A stub hub carries and turns one end of a sweeping roller, and 100 are needed a year. Taking the roller-side face of its bearing as zero and outward as positive, the bearing has a 20 mm bore, is 20.6 mm wide and may be touched only on its inner ring, 28 mm across; its housing, 60 mm across, stands still, begins at −2 mm and goes in together with the hub through a 60.3 mm hole in the roller's arm; a keyed pulley of 20 mm bore lies from 31 to 55 mm behind a loose spacer; and the roller's core ends at −17 mm, with a 40.2 mm bore and two opposite slots 8.2 mm wide that run in to −34 mm. It passes 24 N m at most, the belt pulls the pulley with 600 N, string winds itself round everything, and the core must slide off endwise.

The hub is turned from C45 in one piece. A 39.9 mm spigot centres the core, and an 8 mm cross hole at −28 mm takes a pin that drives the core's open slots, so the roller pulls straight off.

A 58 mm collar beside the core keeps string from the bearing. Next to it a 26 mm shoulder bears on the inner ring only.

The 20 mm journal runs on through bearing, spacer and pulley. At the bearing's outer face the belt's pull gives 600 N × 22.4 mm = 13.4 N m, or 17 MPa. A 6 mm keyseat takes the torque.

The journal ends at 54.5 mm, half a millimetre inside the pulley's face, so a washer under an M8 end screw clamps pulley, spacer and bearing against the shoulder. The hub is zinc plated.

The part in OpenSCAD (millimetres):

```openscad
// Drive hub. z runs outward from the roller's middle; the bearing's roller-side face lies at z = 340.

$fn = 96;
eps = 0.01;

// DIN 6885 A: width and depth in the shaft
KEY_WIDTH = 6;
KEY_DEPTH = 3.5;
KEY_LENGTH = 20;

ROLLER_HALF = 325;
BELT_X = 383;
HUB_PIN = 312;
BEARING_X = 340;
HUB_SHOULDER = 26;  // the shoulder bears on the inner ring only, clear of the seal
shoulder = BEARING_X;
end = BELT_X + 11.5;

start = 295;
flange_end = 336;
roller_d = 39.9;
flange_d = 58;
shaft_d = 20;
bore_d = 8;
bore_depth = 22;
lead_in = 0.6;

// The turned piece, with a lead-in at each end.
module shaft() {
    rotate_extrude()
        polygon([
            [0, start],
            [roller_d / 2 - lead_in, start],
            [roller_d / 2, start + lead_in],
            [roller_d / 2, ROLLER_HALF],
            [flange_d / 2, ROLLER_HALF],
            [flange_d / 2, flange_end],
            [HUB_SHOULDER / 2, flange_end],
            [HUB_SHOULDER / 2, shoulder],
            [shaft_d / 2, shoulder],
            [shaft_d / 2, end - lead_in],
            [shaft_d / 2 - lead_in, end],
            [0, end]
        ]);
}

// The pocket for a key, on the +x side of a shaft along z.
module keyseat(d, middle, length) {
    hull()
        for (side = [-1, 1])
            translate([d / 2 - KEY_DEPTH, 0, middle + side * (length - KEY_WIDTH) / 2])
                rotate([0, 90, 0])
                    cylinder(d = KEY_WIDTH, h = KEY_DEPTH + 1);
}

difference() {
    shaft();

    // cross hole for the pin
    translate([0, 0, HUB_PIN])
        rotate([0, 90, 0])
            cylinder(d = bore_d, h = roller_d + 2, center = true);

    // bore in the shaft's end
    translate([0, 0, end - bore_depth])
        cylinder(d = bore_d, h = bore_depth + eps);

    keyseat(shaft_d, BELT_X - 1, KEY_LENGTH);
}
```
